- Closes the water filling port in a robot's front against dust and splashes, and lets a dock's nozzle push through by itself.
- Datum: centre of the port.
- The port's frame leaves 152 mm of width and 58 of height free. Behind it lies a funnel's flange, 168 x 90 mm with 14 mm corners, on which the flap must seal.
- Four 3.5 mm screws join frame and funnel through the flap, at ±60 mm across and ±38 mm up.
- Nozzle: 30 mm across, up to 30 mm off centre to either side. It enters and leaves several times a day.
- The flap must close again without springs.
- Water, detergent, daylight.
- 300 a year.

A hinged door would need a spring, a pin and something to open it. A slit sheet of rubber opens under the nozzle and closes by its own stiffness. EPDM stands water, detergent and daylight for years.

The flap is 2 mm thick and covers the funnel's whole flange, so that it is clamped all round and acts as the gasket too. Four 4 mm holes take the screws.

One level slit, 122 mm long, is crossed by three upright ones, 38 mm long, at the centre and 47 mm to each side. They make lips 19 mm high, which fold back to clear the 30 mm nozzle. The outer slits lie beyond its edge even when it comes 30 mm off centre. The slits end 10 mm or more inside the frame's opening, which leaves a whole border.

All slits are 0.3 mm wide, one pass of the laser, with a 1.6 mm round hole at each end, within the slit's length, against tearing. Slits as wide as the holes never shut: they leave about 370 mm² open at rest, and dust and splashes get through. The narrow ones leave about 83 mm², holes included, which only fine dust and a stray drop pass. The lips do not catch on each other as they close, as the corner of a 2 mm thick lip swings out only 0.1 mm. The laser cuts everything from flat sheet, without a die.

The model, in FreeCAD:

```python
"""Fill flap."""

import FreeCAD as App
import Part
from FreeCAD import Vector

SIDES = (-1, 1)  # left, right
FLAP_SIZE = (164, 68)
FLAP_T = 2
SLIT_W, SLIT_HOLE = 0.3, 1.6  # one pass of the laser, so that the lips shut; the holes stop tears


def corners(w, h):
    return [(a * w / 2, b * h / 2) for a in SIDES for b in SIDES]


def oblong(w, h, r, t):
    """A rectangular plate with corners of radius r."""
    box = Part.makeBox(w, h, t, Vector(-w / 2, -h / 2, 0))
    upright = [e for e in box.Edges if e.BoundBox.ZLength > t / 2]
    return box.makeFillet(r, upright)


def boss(d, span, places):
    """Cylinders between two heights of each point (x, y)."""
    return [Part.makeCylinder(d / 2, span[1] - span[0], Vector(x, y, span[0])) for x, y in places]


FLAP_BOSSES = corners(120, 76)


def slit(part, length, place=App.Placement()):
    """Cuts a slit along the x of a place, with a round hole at each end, within its length."""
    run = length - SLIT_HOLE
    tools = [Part.makeBox(run, SLIT_W, 4, Vector(-run / 2, -SLIT_W / 2, -1))]
    tools += boss(SLIT_HOLE, (-1, 3), [(s * run / 2, 0) for s in SIDES])
    return part.cut([t.transformed(place.toMatrix()) for t in tools])


flap = oblong(FLAP_SIZE[0] + 4, FLAP_SIZE[1] + 22, 14, FLAP_T)
flap = flap.cut(boss(4, (-1, 3), FLAP_BOSSES))
flap = slit(flap, 122)
for u in (-47, 0, 47):
    flap = slit(flap, 38, App.Placement(Vector(u, 0, 0), App.Rotation(Vector(0, 0, 1), 90)))

result = flap.removeSplitter()
Part.show(result)
```
